Find a place for a drone's whip antenna where the battery straps can't catch it. You can fix to one standoff, 6 mm across and 25 mm tall, between two plates whose edge runs 5 mm outboard of its axis. The antenna is 138 mm long and weighs 2.5 g, with a ferrule 5 mm across and 16 long at its foot, where the lead comes out. Hold it at least 25 mm outboard of the standoff, leaning aft at about 45 degrees, with room for the lead below. Hands will brush it when packs are changed; allow 2 N at the tip. Sixty a year.

The standoff gives a good grip, so I put a sleeve round it, 24.6 mm tall with a 6.4 mm bore and 1.8 mm walls. From there a flat web reaches outboard to a small block that holds the antenna 28 mm from the standoff's axis.

The block is 10 mm square and 21 mm high. A 5.4 mm bore runs through it at 47.5 degrees to the floor, with 2.3 mm of wall on each side. It grips nearly the whole ferrule and opens at the block's front, where the lead leaves downward.

The web is 3 mm thick and 21 mm high. A sideways brush of 2 N at the tip acts some 90 mm behind it, and bends it to about 6 MPa, which PA12 takes easily.

The slanting bore is why I sinter it, as no support has to be cleaned out. The antenna is glued in. Glue is also all that stops the sleeve turning on a round standoff, so with a poor bond a hard knock will swing it round. Don't count on that to save the holder, though: the web breaks at about 1.4 N m, and over some 460 mm² the glue holds as much at only 1 MPa, so with a sound bond the web can snap first.

The model, in build123d:

```python
"""Whip holder. Slides over a standoff and holds the whip clear of the straps"""

from build123d import *

PRINT_PLAY = 0.4
LEAD_IN = 0.5
BOTTOM_Z, PLATE_T, BAY = 19, 3, 25
BAY_Z = BOTTOM_Z + PLATE_T
HOLDER_H = BAY - PRINT_PLAY  # printed holders stay short of the standoffs
WHIP_POST = (32, 157)
POST_D = 6
FORK_WALL = 2
WHIP_AT = (-60, 157, 28.5)
WHIP_RISE = 47.5
FERRULE = (5, 16)
ON = (Align.CENTER, Align.CENTER, Align.MIN)


def post_bore():
    """The bore of a holder that slides over a standoff, with a lead-in below."""
    r = (POST_D + PRINT_PLAY) / 2
    with BuildPart() as bore:
        Cylinder(r, HOLDER_H, align=ON)
        Cone(r + LEAD_IN, r, LEAD_IN, align=ON)
    return bore.part


WHIP_PLACE = Pos(WHIP_AT[0] + WHIP_POST[0], WHIP_AT[1] - WHIP_POST[1], WHIP_AT[2] - BAY_Z) * Rot(WHIP_RISE - 90, 0, 0)

reach = WHIP_AT[0] + WHIP_POST[0]
with BuildPart() as holder:
    Cylinder(POST_D / 2 + FORK_WALL, HOLDER_H, align=ON)
    with BuildSketch():
        with Locations((reach / 2, 2)):
            Rectangle(-reach, 3)
        with Locations((reach, 5)):
            RectangleRounded(10, 10, 2)
    extrude(amount=21)
    add(post_bore(), mode=Mode.SUBTRACT)
    with Locations(WHIP_PLACE):
        Cylinder((FERRULE[0] + PRINT_PLAY) / 2, 60, mode=Mode.SUBTRACT)

result = holder.part
```
